Disposable tips are stabbed onto the lower end of this tube, and air passes through it between tip and piston. From that end upward: tips seat 7 mm deep on Ø4.75 widening by 0.07 mm per mm; a sliding sleeve surrounds it, with a bore from Ø5.8 at 8 to Ø7.4 at 79; a plastic cylinder moulded round it holds it from 83 to 96.5; an O-ring 5.3 × 1, changed by slipping it over the lower end, seals it between 80.5 and 83; and a Ø4 piston dips into it down to 76.1. It takes 50 N along its axis and 20 N sideways at the end, meets sample vapour, ethanol and a 121 °C autoclave, and is needed 20,000 times a year.

Sideways load on a long thin tube decides the material. Stainless 316, cold drawn, yields at about 500 MPa; 20 N at the end gives 20 × 83 / 10.2 = 163 MPa where the plastic takes hold. The tube is turned from thick-walled stock that already has the Ø3 airway, so no deep hole is drilled from end to end.

The outside follows the tip's taper until it reaches Ø5.5, then runs straight. That clears the sleeve by at least 0.18 mm and stretches the O-ring by 4%. The lower edge is rounded by 0.5 mm, so the O-ring slips over it unhurt.

From 75.5 up the bore is drilled to Ø4.3, which leaves the piston 0.15 a side and 0.6 below its lowest point.

Two grooves, 1.5 wide and 0.15 deep, key the tube in the plastic against a pull. They leave 0.45 mm of wall. Even with no help from the plastic, the steel there would see under 260 MPa.

The part in FreeCAD (millimetres):

```python
"""Tip cone. Tip cone 200. Its steel runs through the sleeve's narrow tube, up into the cylinder's thick end."""

import FreeCAD as App
import Part
from FreeCAD import Vector
from math import radians, tan

CONE_END_R, CONE_TAPER, CONE_EDGE = 4.75 / 2, 0.07, 0.5
CONE_R, AIRWAY_R, CONE_L = 2.75, 1.5, 96.5
CHAMBER_R, CHAMBER_Z, DRILL_POINT = 2.15, 75.5, 140  # the piston dips into its upper end
LEAD_L, LEAD_SLOPE = 0.8, tan(radians(18))  # lead-in on the cone's upper end
KEY_ZS, KEY_W, KEY_R = (90.5, 93.5), 1.5, 2.6  # grooves that key the cone in the cylinder

taper_l = 2 * (CONE_R - CONE_END_R) / CONE_TAPER
corners = [(AIRWAY_R, 0), (CONE_END_R, 0), (CONE_R, taper_l)]
for z in KEY_ZS:
    corners += [(CONE_R, z), (KEY_R, z), (KEY_R, z + KEY_W), (CONE_R, z + KEY_W)]
corners += [(CONE_R, CONE_L - LEAD_L), (CONE_R - LEAD_SLOPE * LEAD_L, CONE_L),
            (CHAMBER_R, CONE_L), (CHAMBER_R, CHAMBER_Z), (AIRWAY_R, CHAMBER_Z - (CHAMBER_R - AIRWAY_R) / tan(radians(DRILL_POINT / 2)))]

points = [Vector(r, 0, z) for r, z in corners]
profile = Part.Face(Part.makePolygon(points + points[:1]))
cone = profile.revolve(Vector(0, 0, 0), Vector(0, 0, 1), 360)

end_edges = [e for e in cone.Edges
             if isinstance(e.Curve, Part.Circle) and abs(e.Curve.Center.z) < 1e-6 and abs(e.Curve.Radius - CONE_END_R) < 1e-6]
cone = cone.makeFillet(CONE_EDGE, end_edges)

result = cone
Part.show(result)
```
